- Keeps the two ball bearings of a track's idler wheel at the right distance, so that the wheel runs freely when its axle is tightened.
- Axle: fixed, 20 mm diameter, passes through.
- Bearings: 6004, 12 mm wide, with inner rings 27 mm across at the shoulder. They should lie flush with the hub's end faces, 94 mm apart.
- Hub: behind each outer ring is a shoulder; the two are 69.7 mm apart. They must not be squeezed between the rings. The bore between them is 37 mm and turns.
- Load: the axle's end screw presses the inner rings together with about 15 kN.
- Sealed from mud by the bearings' own lips.
- Two per robot, 40 a year.

The clamp must run through the inner rings alone. Two 12 mm bearings flush in a 94 mm hub leave 70 mm between them, so that is the length. It is 0.3 mm more than the distance between the hub's shoulders, which leaves 0.15 mm behind each outer ring and no strain on the balls.

A plain tube does this. The 20.5 mm bore slides over the axle, and the 26 mm outside stays within the 27 mm ring and well clear of the turning hub.

After the chamfers, the end faces measure 21.5 to 25.4 mm across, or 144 mm². The clamp gives 15,000 / 144 = 104 MPa, which 6061-T6 takes without yielding, so steel isn't needed.

It is turned from bar, parted off, and then faced to length in a collet, since the length is the one size that matters.

The model, in FreeCAD:

```python
"""Idler spacer."""

import FreeCAD as App
import Part
from FreeCAD import Vector

LEAD = 0.5  # lead-in chamfer
CHAIN_X = 43
SPROCKET_T = 8
HUB_END = CHAIN_X + SPROCKET_T / 2
B6004 = (20, 42, 12, 27)
SPACER_D = 26
SPACER_BORE = 20.5


def rims(shape, d):
    """The circular edges of diameter d."""
    return [
        e for e in shape.Edges
        if isinstance(e.Curve, Part.Circle) and abs(e.Curve.Radius - d / 2) < 1e-4
    ]


IDLER_SPACER_L = 2 * (HUB_END - B6004[2])
length = IDLER_SPACER_L

base = Vector(0, 0, -length / 2)
spacer = Part.makeCylinder(SPACER_D / 2, length, base)
spacer = spacer.cut(Part.makeCylinder(SPACER_BORE / 2, length, base))
spacer = spacer.makeChamfer(0.3, rims(spacer, SPACER_D))
spacer = spacer.makeChamfer(LEAD, rims(spacer, SPACER_BORE))

result = spacer
Part.show(result)
```
